Half of a block that leads table tennis balls (40.0 to 40.6 mm) from a funnel down, then forward to a throwing head. It fills the side y < 0; a matching half closes it at y 0. Origin: column axis; z from the table, forward is -x.

- Column: 19 mm, top at z 228, with a 4 mm cross pin along y at z 217.5 to y -30. The block stands on it and must not turn.
- The other half's 3.5 mm screws arrive at x ±16, z 217.5.
- Funnel neck: 47.6 mm bore, rests at z 307.
- Head: outer sides at y ±25, 5.2 mm hinge holes at x -28, z 217.2.
- A 90 mm disc about x 58, z 298 to 300, cuts into the passage from behind.
- A 17 mm wide leaf spring works below it.
- A shelf's screw enters at x 26.5, z 284.5, y -47. The shelf's strut bears forward on the block at x 31.7, y -12, just above z 262.
- In front, a plate is held by 2.9 mm screws at y -21, z 262 and 282.
- Outside: a 38 x 52 mm label.
- 4,000 a year.

The passage turns from vertical to forward, which no single core could form. Splitting it at y 0 leaves an open half that moulds in ABS with 2.5 mm walls and a slide for the front screws.

Balls fall through a 43 mm bore onto a ramp at 35°, which crosses above the column and ends at the outlet. The bore is set 1.15 mm back, so the disc reaches well under the next ball. A slot at the rear lets the disc in, and a window below lets the spring move.

A rib rests on the column's end and others grip its side. Up to z 250 the seam stands back 0.25 mm, so the screws clamp the column before the halves touch. The cross pin ends in a close 4.02 mm bore, which fixes the angle.

A 47.3 mm spigot centres the funnel. A tapered peg carries the head's hinge hole. A lug takes the shelf's screw, and a shallow frame outside holds the label.

The part in CadQuery (millimetres):

```python
"""Block near half."""

import math
import cadquery as cq

RIB_DRAFT = 0.6
WALL, THIN = 2.5, 2.0
PILOT = 2.4
BOSS = 6.4
LARGE_PILOT = 2.8
LARGE_WELL = 7
LAND = 2.8
PASSAGE = 43.5
SIDE, END = "XZ", "YZ"  # heights on SIDE run toward -y, on END toward +x
FILM_R = 1.5
COLUMN_D = 19
COLUMN_Z = (60, 228)
CROSS_PIN_D = 4
BLOCK_PIN_Z = 217.5
BLOCK_PIN_L = 60
SHAFT_X = 58
BLOCK_X, BLOCK_Y, BLOCK_Z = (-35.5, 30), 35, (212, 293)
COLLAR_D, COLLAR_TOP, SPIGOT_D, SPIGOT_TOP = 54.5, 307, 47.3, 321
SPIGOT_BORE, SPIGOT_OFFSET = 43, 1.15  # set back, so that the cam's rim lies well under the waiting ball
LABEL_AT, LABEL, LABEL_FRAME = (-2.5, 251.5), (38, 52), (45, 59)
RAMP_FOOT, RAMP_L, RAMP_ANGLE, GUIDE_END = (-21.5, 223.5), 42, 35, 277
TIES, CLAMP_GAP, CLAMP_TOP = [(-16, 217.5), (16, 217.5)], 0.5, 250  # the seam stands open round the column
SADDLE_Z, JAW_X = (226.4, 230.2), (5.2, 7.6)  # the rib that rests on the column's end, and those that grip it
STRUT_X, STRUT_Y, STRUT_Z = (31.5, 48), 12, 262  # the shelf's two struts
OUTLET_SCREWS = [(y, z) for y in (-21, 21) for z in (262, 282)]
ARCH_TOP = 268
SPRING_Y = (-8.5, 8.5)
SPRING_FENCES = (220.2, 238)
GATE_WINDOW = (38, 9.5, 274)
SHELF_Z = 281
LUG_AT = (26.5, 284.5)
LUG_Y = 47
DOME_R = 47.3
DOME_TOP = 302.5
DOME_WALL = 1.6
CAM_ROOM = DOME_R - DOME_WALL
PIVOT = (-28, 217.2)
PIVOT_D = 5
CHUTE_Y = 22.5


def polar(at, r, angle):
    return at[0] + r * math.cos(math.radians(angle)), at[1] + r * math.sin(math.radians(angle))


SHAFT_AT = (SHAFT_X, 0)
BLOCK_IN = BLOCK_Y - WALL
SPRING_X = BLOCK_X[1] - WALL - 0.1


def panel(size, r=0, at=(0, 0)):
    sketch = cq.Sketch().push([at]).rect(*size).reset()
    return sketch.vertices().fillet(r).reset() if r else sketch


def box(xs, ys, r=0):
    return panel((abs(xs[1] - xs[0]), abs(ys[1] - ys[0])), r, (sum(xs) / 2, sum(ys) / 2))


def discs(d, points=((0, 0),)):
    return cq.Sketch().push(list(points)).circle(d / 2).reset()


def prism(sketch, z0, z1, taper=0.0, on="XY", edge=0):
    """A sketch extruded from height z0 to z1 of a plane. It narrows by taper on the way; edge rounds its far end."""
    body = cq.Workplane("XY").placeSketch(sketch).extrude(abs(z1 - z0), taper=taper)
    if edge:
        body = body.edges(">Z").fillet(edge)
    if z1 < z0:
        body = body.mirror("XY")
    return cq.Workplane(obj=body.val().moved(cq.Workplane(on).workplane(offset=z0).plane.location))


def rib(xs, zs, end=0):
    return prism(box(xs, zs), BLOCK_IN, end, RIB_DRAFT, SIDE)


def block_body(inset):
    return prism(
        box((BLOCK_X[0] + inset, BLOCK_X[1] - inset), (BLOCK_Z[0] + inset, BLOCK_Z[1] - inset), 1 if inset else 2),
        0, BLOCK_Y - inset, RIB_DRAFT, SIDE, 0 if inset else 1.5,
    )


def block_half():
    """What the two halves share, as the one on -y."""
    (front, rear), (low, top), r, narrow = BLOCK_X, BLOCK_Z, PASSAGE / 2, SPIGOT_BORE / 2 - SPIGOT_OFFSET - 0.3
    ramp = [RAMP_FOOT, polar(RAMP_FOOT, RAMP_L, RAMP_ANGLE)]
    under = [polar(q, WALL, RAMP_ANGLE - 90) for q in ramp]
    collar = [
        (COLLAR_D / 2 - WALL, top - 1),
        (COLLAR_D / 2, top - 1),
        (COLLAR_D / 2, COLLAR_TOP - 0.3),
        (SPIGOT_D / 2, COLLAR_TOP),
        (SPIGOT_D / 2, SPIGOT_TOP - 0.8),
        (SPIGOT_D / 2 - 0.4, SPIGOT_TOP),
        (SPIGOT_D / 2 - 1, SPIGOT_TOP),
        (narrow, SPIGOT_TOP - 5),
        (narrow, COLLAR_TOP - THIN),
        (COLLAR_D / 2 - WALL, COLLAR_TOP - THIN - 0.8),
    ]
    half = (
        block_body(0)
        .cut(block_body(WALL))
        .cut(prism(discs(COLLAR_D - 2 * WALL), top - WALL - 1, top + 1))
        .union(rib((-COLLAR_D / 2, WALL + 0.2 - COLLAR_D / 2), (GUIDE_END, top - 0.5)))  # the waiting ball leans on this wall
        .union(rib((-5, -3), (RAMP_FOOT[1] + 11, top - 1), r))
        .union(cq.Workplane(SIDE).polyline(collar).close().revolve(180, (0, 0), (0, -1)))
        .cut(prism(discs(SPIGOT_BORE, [(SPIGOT_OFFSET, 0)]), COLLAR_TOP - WALL - 1, SPIGOT_TOP))
        .union(prism(cq.Sketch().polygon([*under, *ramp[::-1], under[0]]), BLOCK_IN, 0, RIB_DRAFT, SIDE))
        .union(rib((-COLUMN_D / 2 - 0.5, SPRING_X - 1.4), SADDLE_Z))
    )
    for s in (1, -1):
        half = half.union(rib([s * x for x in JAW_X], (low + 1, SADDLE_Z[0] + 1)))
    half = (
        half.union(rib((-JAW_X[0] - 1, JAW_X[0] + 1), (low + 1, BLOCK_PIN_Z + 3.8)))
        .cut(prism(discs(CROSS_PIN_D + 0.6, [(0, BLOCK_PIN_Z)]), 0, BLOCK_PIN_L / 2 + 0.5 - LAND, RIB_DRAFT, SIDE))
        .cut(prism(discs(CROSS_PIN_D + 0.02, [(0, BLOCK_PIN_Z)]), 0, BLOCK_PIN_L / 2 + 0.5, on=SIDE))
    )
    for zs in (SADDLE_Z, *((z - 1, z + 1) for z in SPRING_FENCES)):  # their ends keep the spring upright
        half = half.union(rib((SPRING_X - 2, rear - 1), zs, SPRING_Y[1] + 0.1))
    # in the other half, its twin and the saddle trap the nut of the spring's screw
    half = half.union(rib((TIES[1][0], SPRING_X - 1.4), (SPRING_FENCES[0] - 1, SPRING_FENCES[0] + 1)))
    for x, z in TIES:
        half = half.union(rib((x - 1, x + 1), (z, SADDLE_Z[0] + (1 if x > 0 else -1.5))))
        half = half.union(rib((x - 2.6, x + 2.6), (low + 1, z)))
    # the shelf's struts bear on this rail
    half = half.union(prism(box((rear - 1, STRUT_X[0] + 0.1), (STRUT_Z, STRUT_Z + 3.5)), 0, STRUT_Y + 3, RIB_DRAFT, SIDE))
    column = prism(discs(COLUMN_D), low - 1, SADDLE_Z[1]).intersect(
        prism(box((-COLUMN_D, COLUMN_D), (low - 2, COLUMN_Z[1] + 0.1)), 0, COLUMN_D, RIB_DRAFT, SIDE)
    )
    half = half.cut(column)
    for y, z in OUTLET_SCREWS[:2]:
        half = half.union(rib((front + 1, front + 10), (z - 2.8, z + 2.8), -y - 3))

    mouth = CHUTE_Y + WALL + 0.6
    arch = (
        cq.Workplane(END)
        .workplane(offset=front - 1)
        .polyline([(1, ARCH_TOP + 2), (-16, ARCH_TOP - 1), (-17.5, 257), (-mouth, 256), (-mouth, low - 1), (1, low - 1)])
        .close()
        .extrude(WALL + 1.5)
    )
    lug_r = (BOSS - 0.3) / 2
    lug = (
        cq.Workplane(SIDE, origin=(LUG_AT[0], -(BLOCK_Y - 2), LUG_AT[1]))
        .moveTo(lug_r, -2.5)
        .lineTo(lug_r, 2.5)
        .threePointArc((0, 2.5 + lug_r), (-lug_r, 2.5))
        .lineTo(-lug_r, -2.5)
        .threePointArc((0, -2.5 - lug_r), (lug_r, -2.5))
        .close()
        .extrude(LUG_Y - THIN - (BLOCK_Y - 2), taper=RIB_DRAFT)
    )
    return (
        half.cut(arch)
        .cut(prism(box((front - 1, RAMP_FOOT[0] - 0.5), (low - 1, low + WALL + 1)), 0, mouth, RIB_DRAFT, SIDE))
        .union(rib((PIVOT[0] - 1.2, PIVOT[0] + 1.2), (low + 1, PIVOT[1] + 6), CHUTE_Y + WALL + 0.2))
        .union(prism(discs(PIVOT_D + 0.2, [PIVOT]), BLOCK_IN, CHUTE_Y, RIB_DRAFT, SIDE, 0.4))
        .union(lug)
        .cut(prism(discs(PILOT, [LUG_AT]), LUG_Y - THIN, LUG_Y - THIN - 9, RIB_DRAFT, SIDE))
        .cut(prism(discs(2 * CAM_ROOM, [SHAFT_AT]), SHELF_Z + THIN, DOME_TOP - DOME_WALL))
        .cut(prism(box((rear - WALL - 1, rear + 1), (GATE_WINDOW[2], SHELF_Z + THIN + 1)), 0, GATE_WINDOW[1], RIB_DRAFT, SIDE))
        .cut(prism(discs(PILOT, OUTLET_SCREWS), front - 1, front + 8.5, on=END))
        .cut(prism(box((front, rear + 1), (low - 1, CLAMP_TOP)), 0, CLAMP_GAP / 2, on=SIDE))
    )


# Screw bosses that grow from the wall to the seam, with pilot holes in their ends.
seam = CLAMP_GAP / 2
boss_d = LARGE_WELL - 0.5 + 2 * (BLOCK_IN - seam) * math.tan(math.radians(RIB_DRAFT))

result = (
    block_half()
    .union(prism(panel(LABEL_FRAME, 2.5, LABEL_AT), BLOCK_Y, BLOCK_Y + 1.2, 20, SIDE))
    .cut(prism(panel([w + 2 * 0.15 for w in LABEL], FILM_R, LABEL_AT), BLOCK_Y + 0.6, BLOCK_Y + 2, on=SIDE))
    .union(prism(discs(boss_d, TIES), BLOCK_IN, seam, RIB_DRAFT, SIDE))
    .cut(prism(discs(LARGE_PILOT, TIES), seam, seam + 31.5, RIB_DRAFT, SIDE))
)
```
